- Gives a spraying drone's 16 L tank a threaded opening that a hand-tight cap can seal.
- Datum: the tank's outer top face, z up.
- Tank: moulded HDPE, 3 mm wall, with a 96 mm hole in a flat of 114 mm diameter. Its moulded sizes scatter by about 1 %. The joint must be tight for good.
- Cap: internal thread 108 × 3 mm, between z = 12 and 22.8. Its seal seat comes down to z = 25 when shut, with a 5 mm foam ring, 92 mm inside, that wants to be squeezed by about a third.
- The opening must pass at least 80 mm.
- Load: 0.03 bar inside, and the twist of a hand on the cap.
- Crop chemicals.
- 300 a year.

The tank is HDPE, so the neck is too: the two can be spin-welded into one piece with no seal between them. It is turned from pipe, because 300 a year don't call for a mould, and turning makes thread and rim true where the tank itself scatters.

A pilot of 95.8 mm drops into the hole and centres the neck. Its play is only 0.2 mm, and a moulded hole would scatter by 1 mm, so the hole is cut to 96 mm after moulding. A flange 114 mm wide and 3 mm thick gives the weld the whole flat. Above it, a groove of one and a half pitches lets the threading tool run out.

The rim stands 21.5 mm high. With the cap's seat at 25, the 5 mm foam is pressed to 3.5 mm, a squeeze of 30 %. The bore is 92 mm, as wide as the foam ring allows, and leaves 6 mm of wall under the thread.

The model, in OpenSCAD:

```openscad
// Filler neck.

$fn = 180;

FIT = 0.1;
TANK_WALL = 3;
SNOUT_TOP = 62;
NECK_D = 108;
NECK_PITCH = 3;
NECK_BORE = 92;
NECK_TOP = 83.5;
NECK_FLANGE = 114;
FLANGE_T = 3;
NECK_PILOT = 2;

// z from the tank, to which it is spin-welded.
module neck(d, pitch, inside, flange, high) {
    r = d / 2;
    root = d / 2 - 0.65 * pitch;
    relief = FLANGE_T + 1.5 * pitch;
    pilot = inside / 2 + NECK_PILOT - FIT;

    rotate_extrude()
        polygon([
            [inside / 2, -TANK_WALL],
            [pilot, -TANK_WALL],
            [pilot, 0],
            [flange / 2, 0],
            [flange / 2, FLANGE_T],
            [root, FLANGE_T],
            [root, relief],
            [r, relief],
            [r, high - pitch / 2],
            [root, high],
            [inside / 2, high]
        ]);
}

neck(NECK_D, NECK_PITCH, NECK_BORE, NECK_FLANGE, NECK_TOP - SNOUT_TOP);
```
